This post stands on a circuit breaker's steel shelf and holds the left front corner of the insulating hood round its arc chutes; hood and chutes weigh an estimated 19 kg, of which it carries about a quarter, 47 N. When the breaker interrupts a short circuit, gas pressure lifts the front end of each of the three chutes with about 1200 N; the chute rail passes this to the two front posts, 1800 N upward on each. Take the inside of the hood's front left corner at shelf level as datum, with sizes to the right, back and up. The shelf has an M5 thread 19 right and 20 back. The hood's side sheet lies against the post's left face and has two 5.2 holes 24 back, 91 and 133 up. At the front, an M6 screw for the removable panel enters 13 right and 112 up, and an M6 bolt 18 right and 184 up draws a chute rail, 30 high, against the post from behind. It works indoors, and 600 are needed a year.

Three faces are wanted at one corner: a foot on the shelf, a front for panel and rail, and a side for the hood's sheet. One piece of 3 mm S355MC, laser-cut and folded twice, gives all three; it is zinc plated against rust.

The front face is 30 wide and 199 high, which backs the rail over its full height. The side leg is 35 deep and takes two rivets through 5.2 holes. It starts 74 above the shelf, and below that the front narrows to 21, on the side away from the corner, so that the side bend and the foot's bend never meet.

The foot runs 31 back and has a 5.5 hole for its M5 screw. Panel screw and rail bolt pass 6.6 holes in the front. The face is flat behind the panel's hole, so that a nut can be welded there: nobody can hold one once the hood is closed.

Held by its screw alone, the foot would be too weak for the chutes' lift. From the middle of the front face's thickness to the screw is a lever of 18.5. Even if the hood keeps the post upright, which halves the moment, 1800 x 18.5 / 2 = 16 650 N mm would bend a section of 21 x 3 with 530 N/mm², where S235 yields at 235 and S355MC at 355. So a loose clamp plate lies on top of the foot, which is flat from 6 back, where its bend ends. The plate is a piece of its own, asked of the hood's designer: S235, 8 thick, 21 wide, from 6 to 31 back, with a 5.5 hole over the foot's, under an M5 x 20 screw of class 8.8. The post must not be fitted without it. The plate cuts the lever to 4.5. The narrow front above the foot bends too, so here the whole moment counts: 1800 x 4.5 = 8100 N mm, or 257 N/mm². That is too much for S235 but well under the 355 of S355MC, which also folds at the inner radius of 3 used here. The plate levers on its rear edge and pulls the screw with 1800 x 29.5 / 11 = 4830 N; class 8.8 holds 8200. At the screw the plate itself bends with at most 1800 x 18.5 = 33 300 N mm, or 201 N/mm² beside its hole, under the 235 of its S235.

The model, in build123d, of the post without its loose clamp plate:

```python
"""Left hood post, of 3 mm S355MC."""

import math
from build123d import *

CUT = Mode.SUBTRACT


def polar(centre, radius, angle):
    return centre[0] + radius * math.cos(math.radians(angle)), centre[1] + radius * math.sin(math.radians(angle))


def heading(a, b):
    return math.degrees(math.atan2(b[1] - a[1], b[0] - a[0]))


def rel(point, origin):
    return point[0] - origin[0], point[1] - origin[1]


CLEAR = {3: 3.4, 4: 4.5, 5: 5.5, 6: 6.6, 8: 9, 10: 11}  # ISO 273 medium
RIVET_HOLE = {3: 3.1, 5: 5.2}
UPPER = 366
SHEET = 3
HOOD_X = 226
POST_Y = 115
PANEL_SCREW = (213, 478)
POST_RIVETS = [(139, 457), (139, 499)]
POST_SCREW = (207, 135)
CHUTE_RAIL_Z = 550
CHUTE_RAIL_BOLT = 208


def outline(corners, mode=Mode.ADD):
    """A closed outline through corners (u, v) or (u, v, radius)."""
    turns = []
    for before, corner, after in zip([corners[-1], *corners], corners, [*corners[1:], corners[0]]):
        p, radius = Vector(corner[:2]), corner[2] if len(corner) > 2 else 0
        if radius:
            a, b = (Vector(before[:2]) - p).normalized(), (Vector(after[:2]) - p).normalized()
            half = math.acos(a.dot(b)) / 2
            turns.append((p + a * radius / math.tan(half), p + (a + b).normalized() * (radius / math.sin(half) - radius), p + b * radius / math.tan(half)))
        else:
            turns.append((p,))
    closed(turns, mode)


def closed(turns, mode):
    edges = []
    for turn, following in zip(turns, [*turns[1:], turns[0]]):
        if len(turn) == 3:
            edges.append(Edge.make_three_point_arc(*turn))
        if (turn[-1] - following[0]).length > 1e-6:
            edges.append(Edge.make_line(turn[-1], following[0]))
    face = Face(Wire(edges))
    add(face if face.normal_at().Z > 0 else -face, mode=mode)


def strip(path, thickness, radius):
    """The section of bent sheet: one face follows path, and the metal lies to its left."""
    ways = [heading(a, b) for a, b in zip(path, path[1:])]
    near, far = [], []
    for point, before, after in zip(path, [ways[0], *ways], [*ways, ways[-1]]):
        bend = (after - before + 180) % 360 - 180
        near.append((*point, bool(bend) * (radius + thickness * (bend > 0))))
        far.append((*polar(point, thickness / math.cos(math.radians(bend / 2)), before + bend / 2 + 90), bool(bend) * (radius + thickness * (bend < 0))))
    outline(near + far[::-1])


def boss(axis, places, d, start, end, mode=Mode.ADD):
    """Cylinders along axis, from start to end, at places in the other two coordinates."""
    mid = (start + end) / 2
    with Locations(*[{"x": (mid, u, v), "y": (u, mid, v), "z": (u, v, mid)}[axis] for u, v in places]):
        Cylinder(d / 2, abs(end - start), rotation={"x": (0, 90, 0), "y": (90, 0, 0), "z": (0, 0, 0)}[axis], mode=mode)


def drill(axis, places, d, start=-800, end=800):
    boss(axis, places, d, start, end, CUT)


def make_right_hood_post():
    """Origin on the shelf, under the post's outer corner."""
    x, y = rel(POST_SCREW, (HOOD_X, POST_Y))
    with BuildPart() as post:
        with BuildSketch(Plane.XY.offset(74)):
            strip([(-30, 0), (0, 0), (0, 35)], SHEET, SHEET)
        extrude(amount=125)
        with BuildSketch(Plane.YZ.offset(-30)):
            strip([(0, 74), (0, 0), (31, 0)], SHEET, SHEET)
        extrude(amount=21)
        drill("z", [(x, y)], CLEAR[5], 0, SHEET)  # a loose plate, 8 thick, clamps the foot under this screw
        drill("x", [rel(p, (POST_Y, UPPER)) for p in POST_RIVETS], RIVET_HOLE[5])
        drill("y", [rel(p, (HOOD_X, UPPER)) for p in (PANEL_SCREW, (CHUTE_RAIL_BOLT, CHUTE_RAIL_Z))], CLEAR[6])
    return post.part


piece = make_right_hood_post()

with BuildPart() as mirrored:
    add(piece)
    mirror(about=Plane.YZ, mode=Mode.REPLACE)

result = mirrored.part
```
